A double-acting hydraulic cylinder with 400 mm of stroke needs its pressure tube. It stands between two end blocks, each with a recess 59.4 mm wide and 8 mm deep; the floors of the recesses are 576 mm apart. Each floor has an O-ring groove from 52.5 to 57.5 mm diameter, which the tube's end must cover and seal. Tie rods clamp the blocks together with 72 kN. The piston is 49.92 mm across, its seal is made for a 50 mm bore, and it runs at up to 300 mm/s. Working pressure is 140 bar, with peaks of 310 bar as the piston cushions. Yearly need: twelve.

I start from cylinder tube with honing stock, in S355, finished to a 50 mm bore and 60 mm outside. The 5 mm wall is too thick for the thin-wall formula, so I take Lamé's: at the 310 bar peak the bore sees 31 × (60² + 50²) / (60² − 50²) = 172 MPa. At the thinned mouth, 4.3 mm, it's about 198 MPa.

The bore is honed first, from both ends, and the ends, lead-ins and spigots are then ground true to it. Each end gets a spigot 59.36 mm across and 12 mm long, which enters its recess with 0.02 mm a side and so centres the bore on the end blocks. The length is ground to 576 mm, because the end faces bear on the narrow lands beside the O-rings. Those lands carry the 72 kN at about 230 MPa.

A lead-in 1.5 mm long opens each mouth by 0.35 mm a side to help the piston seal in. It stays small so that the inner land survives.

The model, in CadQuery:

```python
"""Barrel. Honed tube; its ends are ground to length and true to the bore, and bear on the lands beside their O-rings."""

import cadquery as cq

BORE = 50
BARREL_D = 60
BARREL_SEAT, BARREL_PLAY, BARREL_SPIGOT = 59.4, 0.04, 12  # the end blocks' recess, bored H7; the spigot's play in it, across; the spigot's length
LUG_RISE = 70
CLEVIS_T = 25
CAP_H = 100
HEAD_Z = 755
RECESS = 8
BARREL_LEAD, BARREL_LEAD_LONG = 0.35, 1.5  # 13 degrees, as much as a wheel takes off a tube that is too long for the lathe; the piston's seal is sized in a sleeve first
CAP_Z = LUG_RISE + CLEVIS_T
BARREL_Z = CAP_Z + CAP_H - RECESS

length = HEAD_Z + RECESS - BARREL_Z
spigot_r = (BARREL_SEAT - BARREL_PLAY) / 2

# half section (x, r), turned about the barrel's own x axis
barrel = (
    cq.Workplane("XY")
    .polyline([
        (0, BORE / 2 + BARREL_LEAD),
        (0, spigot_r),
        (BARREL_SPIGOT, spigot_r),
        (BARREL_SPIGOT, BARREL_D / 2),
        (length - BARREL_SPIGOT, BARREL_D / 2),
        (length - BARREL_SPIGOT, spigot_r),
        (length, spigot_r),
        (length, BORE / 2 + BARREL_LEAD),
        (length - BARREL_LEAD_LONG, BORE / 2),
        (BARREL_LEAD_LONG, BORE / 2),
    ])
    .close()
    .revolve(360, (0, 0, 0), (1, 0, 0))
)

result = barrel
```
